Keep splashes out of the turning seam of a robot's elbow, where the output side turns against a 116 mm housing at up to 180°/s, at 0 to 50 °C. From the output face, the seal's seat is a cylinder 110.7 mm across that starts at a rim at 2.5 mm and runs on into the housing, whose flat mouth faces it at 7.5 mm. The housing's side port begins 2 mm behind that mouth. The seal must drag with less than 1 N m, and wait on the outside of the housing while bolts under it are tightened; 1,500 a year.

A solid ring pressed against the housing would drag and wear, so only a thin lip may touch. The lip is about 1 mm thick and leans outward. Its tip is moulded 0.5 mm past the housing's mouth, so it bends by that much and presses lightly; it is greased at fitting. The ring's outer shoulder stays 1.8 mm away.

The bore is 109 mm, 1.5 % smaller than the seat. That stretch holds the ring on the output side without glue, and it can be rolled onto the housing at about 6 % stretch when the bolts must be reached. Beside the port the 5.5 mm long ring goes only partly on, so the joint is turned to bring the bolts there round to the free side.

The stretch also widens the outside and the lip. A ring moulded 114.8 mm across would grow to 116.5 mm, 0.2 mm proud of the housing all round, and its lip's tip to 115.1 mm; bending moves the tip out by about another 0.6 mm on the radius, just past the mouth's 116 mm edge. So the outside and the whole lip are moulded 0.85 mm further in on the radius. The outside is 113.1 mm across in the mould and 114.8 mm once fitted, and the tip runs at about 114.6 mm, on the flat.

NBR stands grease and this much stretch. The leaning lip needs a moulded section, and compression moulding has the cheapest tool for a simple ring. Drag remains to be measured.

The model, in FreeCAD:

```python
"""Middle flat ring."""

import FreeCAD as App
import Part
from FreeCAD import Vector

STRETCHED = 0.985  # the bore of a rubber ring, as a share of its seat
SEAL_ROOM, SEAL_PRELOAD, SEAL_LIP = 1.8, 0.5, 0.7  # the flat ring's body stays clear of the housing's mouth; only its lip bends against it
SLIDE_PLAY = 0.15

# z runs from the output face toward the cap
r = 58
bright = 2.5  # the output flange's rim
mouth = 7.5  # where the housing begins
mouth_r = 55.5
slide_r = mouth_r - SLIDE_PLAY


def section(profile):
    """A half section, from (radius, z) corners."""
    points = [Vector(x, 0, z) for x, z in profile]
    return Part.Face(Part.makePolygon(points + points[:1]))


def turned(profile):
    return section(profile).revolve(Vector(0, 0, 0), Vector(0, 0, 1), 360)


inner, root, tip = round(STRETCHED * slide_r, 1), mouth - SEAL_ROOM, mouth + SEAL_PRELOAD
outer = inner + r - 0.6 - slide_r  # outside and lip go by the bore, so that the ring ends 0.6 inside the housing's edge once it is stretched on

result = turned([(inner, bright), (outer, bright), (outer, root), (inner + SEAL_LIP, root), (outer, tip - SEAL_LIP),
                 (outer - SEAL_LIP, tip), (inner, root + SEAL_LIP)])
Part.show(result)
```
